This contact joins one unstripped solid wire to a circuit board. Copper is 0.40 to 0.64 mm across (26 to 22 AWG), the current 0.75 A, and the joint must stay tight for years in a dry room.

Datum: the board's face, z up toward the wire. A plastic block holds the contact. Its seat is 0.37 × 1.2 mm from z = 0.5 to 3, with a funnel on top; above that is a pocket at least 3.07 mm wide and 1.0 deep. The wire is driven down from z = 13 and stops on a floor at z = 7.7. The board is 1.6 mm thick and has a 1.1 mm hole below the seat.

Eight go into a block in one stroke, at 3.81 mm pitch, so they should arrive that way. With 96 in each product we use 2,880,000 a year.

The joint lives on spring force, so I use phosphor bronze strip in spring temper, 0.4 mm thick, which presses into the 0.37 mm seat. A progressive die leaves the forks on a carrier at 3.81 mm, and they are tinned reel to reel.

The slot is 0.32 mm: narrower than the thinnest copper, and at 0.8 of the thickness still possible to pierce. Its mouth opens as a V to 1.3 mm, to lead the wire in and cut the insulation. Each arm tapers from 1.34 mm to 0.69 mm, so the bending is shared along it.

I estimate 11 N of grip on 26 AWG and 24 N on 24 AWG, to be tested. A 22 AWG wire leaves a set, and that fork will not take a thinner wire later.

The arms end in flat tips, where the press tool pushes. Shoulders stop the fork at z = 3, barbs hold the heel, and the pointed 0.8 mm tail passes the board by 1.2 mm.

CAD program (CadQuery, mm):

```python
"""IDC fork."""

import cadquery as cq

STRIP_T = 0.4
TAIL, TAIL_TIP, TAIL_LEAD, STAND_OFF = 2.8, 0.35, 0.6, 0.5
HEEL_BITE, HEEL_NOTCH, HEEL_BARB_Z, HEEL_Z = 0.04, 0.08, 1.2, 1.8
FORK_W, FORK_SEAT, FORK_TOP, FORK_TAIL_W, FORK_HEEL = 3, 3, 10.3, 0.8, 1.2
FORK_HIP_Z, FORK_WAIST, FORK_WAIST_Z, FORK_HEAD, FORK_SLOT_R = 5.4, 1.7, 8.4, 2.4, 0.15
FORK_SLOT, FORK_SLOT_Z, FORK_MOUTH, FORK_LEAD = 0.32, 4.7, 1.3, 1.1  # grips 26 AWG with 11 N and 24 with 24 N; 22 leaves a set


def both_sides(half):
    return half + [(-x, z) for x, z in half[::-1]]


def heel(tail, width, top):
    """Corners (x, z) of a contact's +x edge, from the point of its tail to the top of its seat."""
    return [(TAIL_TIP / 2, -TAIL), (tail / 2, TAIL_LEAD - TAIL), (tail / 2, STAND_OFF), (width / 2 + HEEL_BITE, HEEL_BARB_Z),
            (width / 2 - HEEL_NOTCH, HEEL_BARB_Z), (width / 2, HEEL_Z), (width / 2, top)]


def fork_edge():
    """Corners (x, z) of a fork's +x edge. Its arms taper to share the bending; it is pressed in by their flat tips."""
    arm = [(FORK_W / 2, FORK_SEAT), (FORK_W / 2, FORK_HIP_Z), (FORK_WAIST / 2, FORK_WAIST_Z), (FORK_HEAD / 2, FORK_TOP)]
    return heel(FORK_TAIL_W, FORK_HEEL, FORK_SEAT) + arm


def fork_slot():
    """Corners (x, z) of the slot, whose V-shaped mouth cuts the insulation."""
    return both_sides([(FORK_SLOT / 2, FORK_SLOT_Z), (FORK_SLOT / 2, FORK_TOP - FORK_LEAD), (FORK_MOUTH / 2, FORK_TOP), (FORK_MOUTH / 2, FORK_TOP + 0.5)])


blank = cq.Workplane("XZ", origin=(0, STRIP_T / 2, 0)).polyline(both_sides(fork_edge())).close().extrude(STRIP_T)
slot = (
    cq.Workplane("XZ", origin=(0, STRIP_T / 2, 0))
    .polyline(fork_slot()).close()
    .extrude(STRIP_T)
    .edges("|Y").edges("<Z").fillet(FORK_SLOT_R)
)
fork = blank.cut(slot)

result = fork
```
